Under a banquet chair's seat, each side rail bolts to the front and rear cross tubes, and I need the piece on the cross tube that takes the screws. The tube is 19 mm square with a 2 mm wall, and your piece sits on its flat side.

Datum is the tube's centreline, midway between the screws. Two M6 x 16 screws sit on that line, 17 mm to either side, through a 1.6 mm washer and a 5 mm flange, which is cut to your piece's outline. The rail behind the flange is 15 wide and 25 tall, centred 8 mm below the datum. The tube has holes for the screw tips.

When a guest leans back, the joint sees 61 Nm that tries to open it at the top, plus up to 1,000 N down. It must not work loose. Four per chair, 200,000 a year.

The tube's 2 mm wall would hold only two turns of an M6 thread, so the thread needs its own plate. I make it 6 mm thick in S355, one screw diameter of thread, and it welds readily to the tube. The screws reach 9.4 mm past the flange, so they fill it.

The outline is a T. The bar is 52 x 19 mm, as tall as the tube, with 9 mm from each screw's centre to the end. A tongue 22 mm wide drops 24 mm below the screws and backs the rail's lower half, which ends 20.5 down. The joint pivots on that tongue, so each screw takes 61 / 0.024 / 2 = 1.3 kN. A plain bar would give a lever of only 9.5 mm and 3.2 kN.

It is blanked from strip, with 3 mm corners, and tumbled. The holes are drilled and tapped after welding, so heat cannot spoil their pitch or thread. Then it is zinc-plated.

The model, in FreeCAD:

```python
"""Rail pad, tapped M6. Its back lies on the tube's flat side at z = 0, 9.5 mm out from the datum; y points up."""

import FreeCAD as App
import Part
from FreeCAD import Vector

PLATE_W, PLATE_H, TONGUE_W, TONGUE_L, PLATE_R = 52, 19, 22, 24, 3  # the T shape of pad and flange
PAD_T = 6
SCREW_D = 6
SCREW_X = 17
SIDES = (1, -1)


def plate_outline():
    """A T about the middle between its screws; the tongue backs the rail's lower half."""
    x, y, tx = PLATE_W / 2, PLATE_H / 2, TONGUE_W / 2
    points = [
        (-x, y),
        (-x, -y),
        (-tx, -y),
        (-tx, -TONGUE_L),
        (tx, -TONGUE_L),
        (tx, -y),
        (x, -y),
        (x, y),
        (-x, y),
    ]
    return Part.Face(Part.makePolygon([Vector(px, py, 0) for px, py in points]))


thickness = PAD_T
hole = SCREW_D

pad = plate_outline().extrude(Vector(0, 0, thickness))
corners = [e for e in pad.Edges if e.BoundBox.ZLength > thickness / 2]
pad = pad.makeFillet(PLATE_R, corners)

holes = [Part.makeCylinder(hole / 2, thickness + 2, Vector(s * SCREW_X, 0, -1)) for s in SIDES]
result = pad.cut(holes)
Part.show(result)
```
